- Work surface of a dispensing robot, on which customers bolt their fixtures. Datum: middle of the top face; x across, y along travel.
- Fixtures use M4 screws on a 20 mm grid, with the datum midway between holes. They need ten columns and eight rows.
- It rests on two legs at x ±68, each 10 wide and 106 long.
- M5 cap screws at x ±68, y ±30 go down through the table and legs. No head may stand above the top.
- Load: 100 N anywhere; glue drips and is wiped off.
- 300 a year.

The grid spans 180 x 140 mm between its outer holes, so a plate of 200 x 150 mm leaves 10 and 5 mm to the edges. It is 6061-T6, faced on both sides so that fixtures and legs have flat seats.

At 10 mm thick, the M4 threads are 2.5 diameters long. The M5 heads sink into 6 mm counterbores, with 4 mm of floor below them. These four screws fall almost on grid points at x ±70, y ±30, so those points are left out and 76 threads remain.

With 100 N midway between the legs, the bending moment is 100 x 136 / 4 = 3,400 N mm. Through a row of eight holes the section modulus is about 1,970 mm³, so the stress is under 2 MPa. Thread length and screw heads set the thickness, not strength.

The model, in build123d:

```python
"""Table."""

import math
from collections import namedtuple
from build123d import *

LEG_X = 68
LEG_SCREW = 30
TABLE = (200, 150)
TABLE_T = 10
TABLE_R = 4
GRID = 20
GRID_COUNT = (10, 8)
DOWN = (0, 0, -1)
BOTH, CUT = (-1, 1), Mode.SUBTRACT
COARSE = {3: 0.5, 4: 0.7, 5: 0.8, 6: 1}
CLEARANCE = {3: 3.4, 4: 4.5, 5: 5.5, 6: 6.6}
COUNTERBORE = {3: 6, 4: 8, 5: 9.5, 6: 11}
Holes = namedtuple("Holes", "at along d depth through thread pitch thread_depth head head_depth sink fit", defaults=(True, 0, 0, 0, 0, 0, 0, False))


def counterbored(size, at, along, depth, head_depth):
    return Holes(at, along, CLEARANCE[size], depth, head=COUNTERBORE[size], head_depth=head_depth)


def tapped(size, at, along, depth, through=False, pitch=None):
    """A blind one is drilled three pitches deeper than its thread."""
    pitch = pitch or COARSE[size]
    return Holes(at, along, size - pitch, depth if through else depth + 3 * pitch, through, size, pitch, depth)


def rods(d, at, along, length, mode=Mode.ADD):
    """Cylinders that start at the given points."""
    with Locations(*[Plane(p, z_dir=along).location for p in at]):
        Cylinder(d / 2, length, align=(Align.CENTER, Align.CENTER, Align.MIN), mode=mode)


def drill(table):
    for h in table:
        rods(h.d, h.at, h.along, h.depth, CUT)
        if h.thread:
            rods(h.thread, h.at, h.along, h.thread_depth, CUT)
        if h.head:
            rods(h.head, h.at, h.along, h.head_depth, CUT)
        if h.sink:
            with Locations(*[Plane(p, z_dir=h.along).location for p in h.at]):
                Cone(h.sink / 2, 0, h.sink / 2, align=(Align.CENTER, Align.CENTER, Align.MIN), mode=CUT)


def corners(pitch, z=0, middle=(0, 0)):
    return [(middle[0] + i * pitch[0] / 2, middle[1] + j * pitch[1] / 2, z) for i in BOTH for j in BOTH]


def row(count, pitch, middle=0):
    return [middle + (k - (count - 1) / 2) * pitch for k in range(count)]


TABLE_SCREWS = corners((2 * LEG_X, 2 * LEG_SCREW))
TABLE_GRID = [(x, y, 0) for y in row(GRID_COUNT[1], GRID) for x in row(GRID_COUNT[0], GRID) if min(math.dist((x, y, 0), p) for p in TABLE_SCREWS) > GRID / 2]
TABLE_HOLES = [tapped(4, TABLE_GRID, DOWN, TABLE_T, True), counterbored(5, TABLE_SCREWS, DOWN, TABLE_T, 6)]


def table_blank():
    with BuildSketch() as blank:
        RectangleRounded(*TABLE, TABLE_R)
    return blank.sketch


with BuildPart() as table:
    extrude(table_blank(), TABLE_T, DOWN)
    drill(TABLE_HOLES)

result = table.part
```
